In a mower's deck lift, an actuator pushes a pair of levers on each side. This one passes the push into a pivot hub, which turns the lifting arm.

Needed: 1,200 a year.
- The pivot hub is 30 mm in diameter and welded in. It leaves 9 mm of width for this part.
- The actuator's M8 bolt, which also carries a tie rod to the rear crank, is 63 mm from the pivot, and a 22 mm cross tube, also welded, is 107 mm from it. Both lie on one line, which leans 3 degrees forward of upright at a 105 mm cut.
- At the actuator's 2,000 N peak, the bolt pushes with 1,000 N and the tube adds 590 N from the neighbouring lever. Both act across the line.
- It works outdoors, near a petrol engine.

All three connections lie on one line in one plane, so a flat link does the job without bends. I cut it by laser from 6 mm S235, which welds well to the hub and the tube.

The outline is two arcs joined by straight sides: 21 mm radius round the pivot and 17 mm round the tube. Each leaves nearly 6 mm of metal outside its hole, about the plate's own thickness, as a ledge for the weld.

The worst bending is just above the hub, 21 mm from the pivot: 1,000 × 42 + 590 × 86 = 93 N m. The plate is 40 mm wide there, which gives about 57 MPa, a quarter of yield.

The welded holes are 0.3 mm over size, so the parts slip together in the jig. The bolt hole is 8.3 mm, a close fit that limits play in the lift.

The part in FreeCAD (millimetres):

```python
"""Inner lever."""

import math

import FreeCAD as App
import Part
from FreeCAD import Vector

LINK_T = 6
LEVER_PIN, LEVER_TUBE, LEVER_LEAN, TUBE_D = 63, 107, 3, 22
CRANK_HUB_D = 30


def polar(r, angle, centre=(0, 0)):
    return centre[0] + r * math.cos(math.radians(angle)), centre[1] + r * math.sin(math.radians(angle))


def run_normals(circles):
    """For a band anticlockwise round circles (x, y, r): the angle of the outward normal on each straight run."""
    return [
        math.degrees(math.atan2(b[1] - a[1], b[0] - a[0]) - math.acos((a[2] - b[2]) / math.dist(a[:2], b[:2])))
        for a, b in zip(circles, circles[1:] + circles[:1])
    ]


def wrap(*circles):
    """What a band round these circles encloses."""
    normals, edges = run_normals(circles), []
    for k, c in enumerate(circles):
        start, following = normals[k - 1], circles[(k + 1) % len(circles)]
        turn = (normals[k] - start) % 360
        first, middle, last = (Vector(*polar(c[2], start + turn * f, c), 0) for f in (0, 0.5, 1))
        edges.append(Part.Arc(first, middle, last).toShape())
        edges.append(Part.makeLine(last, Vector(*polar(following[2], normals[k], following), 0)))
    return Part.Face(Part.Wire(edges))


PIN = polar(LEVER_PIN, 90 - LEVER_LEAN)
TUBE = polar(LEVER_TUBE, 90 - LEVER_LEAN)


def link(*eyes):
    """A flat link round eyes (x, y, radius, hole)."""
    part = wrap(eyes[0][:3], eyes[-1][:3]).extrude(Vector(0, 0, LINK_T))
    for x, y, _, d in eyes:
        if d:
            part = part.cut(Part.makeCylinder(d / 2, LINK_T, Vector(x, y, 0)))
    return part


HUB_HOLE = CRANK_HUB_D + 0.3

result = link((0, 0, 21, HUB_HOLE), (*PIN, 0, 8.3), (*TUBE, 17, TUBE_D + 0.3))
Part.show(result)
```
